A screw actuator raises and lowers the drying tool at the rear of our floor robot. Its pin must be able to sink 24 mm against springs, so that the tool follows the floor. Design the upright that guides it; one stands on each side of the actuator's eye.

Datum: the pin, 10 mm in diameter, at its upper position, 86 mm above the steel plate on which your piece stands. On the pin sits a plastic slider, 32 high, 20.2 wide and 6 thick, reaching 10 above the pin. Under it stands a coil spring, 20 outside, 15 inside, 56 long as fitted.

The rod pulls up and forward, 35° off the vertical. Lifting takes 500 N, shared by the pair. If an end switch fails, the actuator stalls at 2,500 N. Wet floor, grit. 400 a year.

A flat plate with a window does everything: it guides slider and spring, and stops the travel at both ends. It is laser-cut from 6.35 mm S235, a little thicker than the slider, and welded upright.

The window is 20.6 wide, 0.4 more than the slider, and runs from 10 above the pin to 78 below, where the spring ends. A tongue 10 wide rises 32 mm from its foot. It keeps the spring in line, and the slider meets its tip after exactly 24 mm.

The side bars are 10 mm wide and the bar across the top is 8; the plate is 40.6 wide and 104 high. In lifting, the sideways pull on one lug is 250 × sin 35° = 143 N. Shared by two side bars, 143 / 2 × 39 mm, half the height from the window's foot to the pin, over 106 mm³ gives 26.4 MPa.

At stall that grows fivefold to 132 MPa, and with the direct pull to about 155; the steel yields at 235. Side bars of 8 mm would reach that, with nothing in hand. Setting the end switches with care wouldn't help, since this load comes when one has failed.

The top corners bend about as hard. Rounded by 8 mm, they keep 9.4 mm across the diagonal, or 94 mm³: 717 / 2 × 39 / 94 gives 149 MPa, about 170 with the direct pull. With 8 mm bars and a rounding of 12 they would be only 6.5 mm, and yield at 310 MPa. The top bar is 8 mm deep, with 68 mm³, but at the window's edge, 10.3 mm from its middle, it feels only 10.3 / 15.3 of the corner's bending. That is 138 MPa; the slider's push adds 26 and the pull along the bar 7, which makes about 170 there too.

CAD program (OpenSCAD, mm):

```openscad
// Tall lug, drawn lying flat: the pin's upper position is at x = y = 0, y points up, and z runs through the thickness.

$fn = 96;
eps = 0.01;

P6 = 6.35;
TALL_LUG_H = 86;
TALL_LUG_BAR = 10;  // bars of 8 beside the window would yield when the actuator stalls
SLIDER = [32, 20.2, 6];
SLIDER_AHEAD = 10;
WINDOW_W = 20.6;
FRAME_RIM = 8;
TONGUE_W = 10;
FLOAT = 24;
SPRING_FITTED = 56;

HEAD_R = 8;
WINDOW_R = 0.4;
TONGUE_R = 1;

SPRING_NEAR = SLIDER[0] - SLIDER_AHEAD;  // from the pin to the spring
SPRING_FAR = SPRING_NEAR + SPRING_FITTED;
FRAME_SIDE = WINDOW_W / 2 + TALL_LUG_BAR;
FRAME_HEAD = SLIDER_AHEAD + FRAME_RIM;

// Rounds the outer corners of a profile.
module rounded(r) {
    offset(r = r) offset(delta = -r) children();
}

// The tongue reaches below the window, so only its tip is rounded there.
module tongue() {
    root = SPRING_FAR + 2 * TONGUE_R;
    rounded(TONGUE_R)
        translate([-TONGUE_W / 2, -root])
            square([TONGUE_W, root - SPRING_NEAR - FLOAT]);
}

module float_window() {
    rounded(WINDOW_R)
        difference() {
            translate([-WINDOW_W / 2, -SPRING_FAR])
                square([WINDOW_W, SPRING_FAR + SLIDER_AHEAD]);
            tongue();
        }
}

module outline() {
    hull() {
        translate([-FRAME_SIDE, -TALL_LUG_H])
            square([2 * FRAME_SIDE, TALL_LUG_H]);
        for (side = [-1, 1])
            translate([side * (FRAME_SIDE - HEAD_R), FRAME_HEAD - HEAD_R])
                circle(HEAD_R);
    }
}

difference() {
    linear_extrude(P6) outline();
    translate([0, 0, -eps])
        linear_extrude(P6 + 2 * eps) float_window();
}
```
